A lifting arm on a school robot is turned through one pair of shafts. Three identical small gears sit side by side on the motor's shaft and share the work. Design that gear.

- Its shaft is 3.175 mm square steel with 0.5 corner radii, zinc plated. The gear slides on by hand.
- It drives an acetal gear of 60 teeth, 24 diametral pitch, 20 degree pressure angle, 5.6 mm face. The axes are 38.1 mm apart.
- Backlash of the pair: 0.2 mm.
- The large gears stack at 6.35 mm, so each small one has 6.35 mm of shaft and must not bind there.
- Motor stall is 0.41 N m over the three; free speed is 120 rpm.
- Open to dust, no grease. 150,000 a year.

The centre distance sets the tooth count: 38.1 mm at 24 diametral pitch is half of 72 teeth, which leaves 12 beside the 60.

One third of stall is 0.137 N m, or 21.5 N at the 6.35 pitch radius. With the load at a tooth's tip, 18.9 N of it bends the tooth, 2.2 above a root 1.38 thick: 6 × 18.9 × 2.2 / (5.6 × 1.38²) = 23 MPa. Acetal bears about 30 for long and runs dry, so a moulded acetal gear will do, but not with sharp corners at the roots, which raise the peak by half or more, to at least 35. The roots therefore have a radius of 0.3. That clears the large gear's tips and brings the peak down to about 24: where the curve leans 30 degrees the tooth is 1.53 thick, 2.17 below the load, so 6 × 18.9 × 2.17 / (5.6 × 1.53²) = 18.8 MPa, times a notch factor of 1.27 for the curve.

The teeth match the mating face at 5.6. A 7.6 hub is 6.15 long: it stands just proud of the teeth, so the hubs rub and the teeth don't, and it leaves 0.2 of play in its 6.35 space. There is no web; at this size the body is solid between bore and roots.

The square bore is 3.2, a snug slide on the plated bar, and runs straight so that nearly the whole length carries torque. Both mouths flare to help small hands find the shaft.

CAD program (FreeCAD, mm):

```python
"""Gear 12."""

import math
import FreeCAD as App
import Part
from FreeCAD import Vector

PITCH = 12.7
LAYER = PITCH / 2  # thickness of a beam
BORE_DRAFT = 0.6
LEAD_IN = 0.3
SOCKET, HUB = 3.2, 7.6  # a snug fit on the plated shaft: it turns 0.7 degrees each way at most
END_PLAY = 0.2  # at each rubbing face
MODULE, PRESSURE_ANGLE, BACKLASH, FACE_WIDTH = 25.4 / 24, 20, 0.2, 5.6
SMALL = 12
SMALL_ROOT = 0.3  # radius at the roots of its teeth


def polar(radius, angle):
    return Vector(radius * math.cos(math.radians(angle)), radius * math.sin(math.radians(angle)), 0)


def square_bore(low, high):
    """The bore for a kit shaft: straight through the layer about z = 0, drafted beyond it, with a lead-in at both mouths."""
    land = LAYER / 2 - LEAD_IN
    sections = []
    for z in sorted({round(z, 3) for z in (low, low + LEAD_IN, max(low + LEAD_IN, -land), land, high - LEAD_IN, high)}):
        flare = LEAD_IN if min(z - low, high - z) < LEAD_IN / 2 else 0
        side = SOCKET + 2 * (flare + max(0, abs(z) - land) * math.tan(math.radians(BORE_DRAFT)))
        h = side / 2
        sections.append(Part.makePolygon([Vector(-h, -h, z), Vector(h, -h, z), Vector(h, h, z), Vector(-h, h, z), Vector(-h, -h, z)]))
    return Part.makeLoft(sections, True, True)


def toothed(teeth, module, backlash, width, root_fillet):
    """An involute gear with a tooth on +x, centred on z = 0; backlash is that of the pair."""
    pressure, radius = math.radians(PRESSURE_ANGLE), module * teeth / 2
    base, tip, root = radius * math.cos(pressure), radius + module, radius - module * 1.25
    step = 360 / teeth

    def half_tooth(r):
        roll = math.acos(min(base / r, 1))
        return math.degrees((math.pi / 2 - backlash / 2 / module) / teeth + math.tan(pressure) - pressure - math.tan(roll) + roll)

    flank = (base, (3 * base + 2 * tip) / 5, tip)
    foot_angle = half_tooth(base)
    edges = []
    for k in range(teeth):
        middle = k * step
        rise = [polar(r, middle - half_tooth(r)) for r in flank]
        fall = [polar(r, middle + half_tooth(r)) for r in reversed(flank)]
        root_start = polar(root, middle - foot_angle)
        root_end = polar(root, middle + foot_angle)
        root_next = polar(root, middle + step - foot_angle)
        edges += [
            Part.LineSegment(root_start, rise[0]).toShape(),
            Part.Arc(*rise).toShape(),
            Part.LineSegment(rise[-1], fall[0]).toShape(),
            Part.Arc(*fall).toShape(),
            Part.LineSegment(fall[-1], root_end).toShape(),
            Part.LineSegment(root_end, root_next).toShape(),
        ]
    outline = Part.Face(Part.Wire(edges))
    gear = outline.translated(Vector(0, 0, -width / 2)).extrude(Vector(0, 0, width))
    corners = [
        e for e in gear.Edges
        if abs(e.CenterOfMass.z) < 0.01 and math.isclose(math.hypot(e.CenterOfMass.x, e.CenterOfMass.y), root, abs_tol=0.01)
    ]
    return gear.makeFillet(root_fillet, corners)


teeth = SMALL
hub = LAYER - END_PLAY

part = toothed(teeth, MODULE, BACKLASH, FACE_WIDTH, SMALL_ROOT)
part = part.fuse(Part.makeCylinder(HUB / 2, hub, Vector(0, 0, -hub / 2))).removeSplitter()
part = part.cut(square_bore(-LAYER / 2, LAYER / 2))

result = part
Part.show(result)
```
